**Background:** An operator stands close to a machining centre while loading it. The plinth has an opening for the toes, and this part forms the recess's sides and roof.

**Requirements**
- The opening in the 2 mm plinth sheet is 800 mm wide. It runs from the sheet's lower edge, 20 mm above the floor, up to 103 mm, with upper corners of 25 mm radius.
- Shoes must find no step or edge between opening and recess.
- Toe room: at least 90 mm deep, measured from the plinth's front face.
- A separate flat plate, 2 mm thick, closes the rear.
- A coolant trough stands 105 mm behind the plinth's front face and must not be touched.
- Loads: kicks and brooms. Floor dirt and splashed coolant must be easy to sweep out.
- Quantity: 120 a year.

Two sides and a roof can be one strip with two bends, so there is no seam where shoes rub. It is laser cut from 2 mm DC01, the plinth's own thickness, which suits the weld between them. The paint goes on after welding.

The inside measures 800 mm across and 103 mm to the floor, with 25 mm radii at the bends. It therefore continues the opening without a step. The strip butts against the back of the plinth sheet, and the weld lies on the outside of the recess, out of sight.

The liner is 93 mm deep. With the plinth's 2 mm this gives 95 mm of toe room. The closing plate behind it ends at 97 mm, 8 mm short of the trough.

The underside stays open, level with the plinth's lower edge, so dirt lies on the shop floor and can be swept out.

The part in FreeCAD (millimetres):

```python
"""Toe liner."""

import FreeCAD as App
import Part
from FreeCAD import Vector

SHEET = 2

PLINTH_Z = (20, 370)
TOE_WIDTH, TOE_TOP, TOE_DEPTH, TOE_R = 800, 103, 95, 25


def arch(half, top, radius):
    """A solid block from the plinth's underside up, with its two upper corners rounded."""
    block = Part.makeBox(2 * half, TOE_DEPTH - SHEET, top - PLINTH_Z[0], Vector(-half, SHEET, PLINTH_Z[0]))
    corners = [
        e for e in block.Edges
        if abs(abs(e.CenterOfMass.x) - half) < 1e-4 and abs(e.CenterOfMass.z - top) < 1e-4
    ]
    return block.makeFillet(radius, corners)


outside = arch(TOE_WIDTH / 2 + SHEET, TOE_TOP + SHEET, TOE_R + SHEET)
inside = arch(TOE_WIDTH / 2, TOE_TOP, TOE_R)
liner = outside.cut(inside)

result = liner
Part.show(result)
```
